Where two motor cables leave the fixed half of a robot wrist and enter a moving loop, they must be held so that the loop's tugging never reaches the connectors. The cables lie between two rubber halves, each 25 mm wide and 7 mm high, stacked on a flat iron pad. The stack has to be pressed from 14 to 13 mm, no more and no less. Collars on the rubber stand 18 mm apart and must straddle this part, as they do the 18 mm wide pad beneath. The rubber's upper edges are rounded to 2 mm. Two M6 threads in the pad stand 50 mm apart, one on each side of the stack, and the pad is 68 mm long. The space is closed and dry, and 1,200 pieces a year are wanted.

I choose a hat-shaped strap whose feet are screwed hard onto the pad. Its inside height of 13 mm then sets the 1 mm squeeze, and the fitter's torque can't crush the cables.

The strap is 18 mm wide, to sit between the rubber's collars; they keep the halves from creeping along with the cable. Inside it is 25 mm wide, like the rubber. The inner bend radius is 2 mm, which matches the rubber's rounded edges and equals the sheet's thickness.

Stainless 304, 2 mm thick, is laser-cut as a flat strip with two 6.6 mm holes and formed over a mandrel with four bends. At 66 mm overall the feet end 1 mm short of the pad's length on each side.

The part in build123d (millimetres):

```python
"""Cable clamp."""

from build123d import *

free = {4: 4.5, 6: 6.6, 8: 9, 12: 13.5}  # clearance holes
boss_r = 9
clamp_span = 50
clamp_wide, clamp_thick, clamp_room, clamp_high, clamp_long = 2 * boss_r, 2, 25, 13, 66


def bent(points, thick, plane, wide):
    """A strip bent at one thickness of inner radius along its centre line."""
    with BuildPart() as strip:
        with BuildSketch(plane):
            with BuildLine():
                FilletPolyline(*points, radius=1.5 * thick)
            trace(line_width=thick)
        extrude(amount=wide / 2, both=True)
    return strip.part


foot, side, top = clamp_thick / 2, (clamp_room + clamp_thick) / 2, clamp_high + clamp_thick / 2
with BuildPart() as clamp:
    add(bent([(-clamp_long / 2, foot), (-side, foot), (-side, top), (side, top), (side, foot), (clamp_long / 2, foot)], clamp_thick, Plane.XZ, clamp_wide))
    with Locations((-clamp_span / 2, 0), (clamp_span / 2, 0)):
        Hole(free[6] / 2)

result = clamp.part
```
